The left drive wheel of a 23 kg hospital robot needs a bracket that lets the whole drive drop out from below, 50 a year. Datum: plan centre, tray underside; x right, y rear, z up.

The gearbox's face is at x = −176, with the axle at y = −109, z = 28. It has a 25 mm boss, 2 mm long, and four M4 threads on a 35 mm circle, at 45° to level. A 2 mm guard goes under the same screws. The tyre runs from x = −185 to −213.

The tray is open from x = −132 to −181 and y = −135 to 40, and also outboard of that ahead of y = −54. M5 threads: (−153, −143), (−169, −143), (−155, 48), (−198, −41).

The wheel carries 63 N, scrubs sideways with 45 N at the floor, 50 mm below the axle, and peaks at 5 N m. Door sills leave 8 mm below the tray. Close the opening against dirt, as floors are mopped.

One folded sheet can both hold the gearbox and shut the hole it came through, apart from two 3 mm wide reliefs beside the fold. I use 3 mm S235 steel, laser-cut, folded and zinc-plated. The gearbox holes are drilled in a jig after folding, so the bend's error doesn't reach the axle's height. An error in the bend's angle still tilts the axle by as much.

The foot lies under the tray and laps the opening by 5 mm at its inner edge and by 16 to 17 mm at front and rear. Foot and M5 heads hang down about 6 mm. An ear reaches out behind the tyre to the fourth screw.

The web folds up between two reliefs, 48 mm wide. The wheel's load acts 21.5 mm out from its middle, 1.4 N m. The scrub adds 45 N x 37.6 mm = 1.7 N m at the lower screws. There the screw holes and the boss's hole leave 34 mm of width, so the stress is 3,100 / (34 x 3² / 6) = 61 MPa, against a yield point of 235.

A 25.3 mm hole centres the boss.

CAD program (FreeCAD, mm):

```python
"""Left drive bracket."""

import math
import FreeCAD as App
import Part
from FreeCAD import Vector

TRAY_Z = 22
BRIDGE_SCREW_Y = 41
FRONT_TOE_SCREW = 198
AXLE_Y = -109
WHEEL_D = 100
MOTOR_X = 176
BOSS_D = 25
MOTOR_CIRCLE = 35
BRACKET_T, BRACKET_WEB, BRACKET_FOOT, BRACKET_EAR = 3, 48, ((127, -152), (186, 56)), (207, 22)  # its foot shuts the tray's opening from below
BRACKET_SCREWS = ((153, -143), (169, -143), (155, 48))  # a fourth goes through the ear, at FRONT_TOE_SCREW
GUARD_T = 2
AXLE_Z = WHEEL_D / 2
CLEAR = {3: 3.4, 4: 4.5, 5: 5.5, 6: 6.6}


def polar(r, angle):
    return r * math.cos(math.radians(angle)), r * math.sin(math.radians(angle))


DRIVE_HOLES = [*BRACKET_SCREWS, (FRONT_TOE_SCREW, -BRIDGE_SCREW_Y)]
MOTOR_HOLES = [polar(MOTOR_CIRCLE / 2, angle) for angle in range(45, 360, 90)]


def bent(t, start, corner, end):
    """The section of a sheet along its mid-line; every bend has an inside radius of one thickness."""
    y = start.y
    x, z = corner.x - 1.5 * t, corner.z + 1.5 * t  # the centre of the bend

    def line(a, b):
        return Part.LineSegment(Vector(a[0], y, a[1]), Vector(b[0], y, b[1])).toShape()

    def arc(r):
        d = r * math.sqrt(0.5)
        return Part.Arc(Vector(x, y, z - r), Vector(x + d, y, z - d), Vector(x + r, y, z)).toShape()

    return Part.Face(Part.Wire([
        line((start.x, z - 2 * t), (x, z - 2 * t)),
        arc(2 * t),
        line((x + 2 * t, z), (x + 2 * t, end.z)),
        line((x + 2 * t, end.z), (x + t, end.z)),
        line((x + t, end.z), (x + t, z)),
        arc(t),
        line((x, z - t), (start.x, z - t)),
        line((start.x, z - t), (start.x, z - 2 * t)),
    ]))


def make_right_drive_bracket():
    """Its foot lies under the tray, at z = 0. The web for the gearbox is folded up through the tray's opening, between two reliefs."""
    t, ((left, front), (right, rear)), (ear_x, ear_w) = BRACKET_T, BRACKET_FOOT, BRACKET_EAR
    edge, fold, axle = MOTOR_X + t + GUARD_T, MOTOR_X - 2 * t, AXLE_Z - TRAY_Z
    ear_from, ear_to = (-BRIDGE_SCREW_Y + s * ear_w / 2 for s in (-1, 1))

    outline = [(left, front), (edge, front), (edge, ear_from), (ear_x, ear_from), (ear_x, ear_to), (right, ear_to), (right, rear), (left, rear)]
    points = [Vector(x, y, -t) for x, y in outline]
    foot = Part.Face(Part.makePolygon(points + points[:1])).extrude(Vector(0, 0, t))
    foot = foot.makeFillet(4, [e for e in foot.Edges if e.BoundBox.ZLength > t / 2])
    opening = BRACKET_WEB + 2 * t
    cuts = [Part.makeBox(edge, opening, 3 * t, Vector(fold, AXLE_Y - opening / 2, -2 * t))]
    cuts += [Part.makeCylinder(CLEAR[5] / 2, 3 * t, Vector(x, y, -2 * t)) for x, y in DRIVE_HOLES]
    foot = foot.cut(cuts)

    y, top = AXLE_Y - BRACKET_WEB / 2, axle + BRACKET_WEB / 2
    section = bent(t, Vector(fold, y, -t / 2), Vector(MOTOR_X + t / 2, y, -t / 2), Vector(MOTOR_X + t / 2, y, top))
    web = section.extrude(Vector(0, BRACKET_WEB, 0))
    web = web.makeFillet(6, [e for e in web.Edges if e.CenterOfMass.z > top - 0.01 and e.Length < 2 * t])
    along = Vector(1, 0, 0)
    cuts = [Part.makeCylinder((BOSS_D + 0.3) / 2, 3 * t, Vector(MOTOR_X - t, AXLE_Y, axle), along)]
    cuts += [Part.makeCylinder(CLEAR[4] / 2, 3 * t, Vector(MOTOR_X - t, AXLE_Y + a, axle + b), along) for a, b in MOTOR_HOLES]
    web = web.cut(cuts)

    return foot.fuse(web).removeSplitter()


result = make_right_drive_bracket().mirror(Vector(0, 0, 0), Vector(1, 0, 0))
Part.show(result)
```
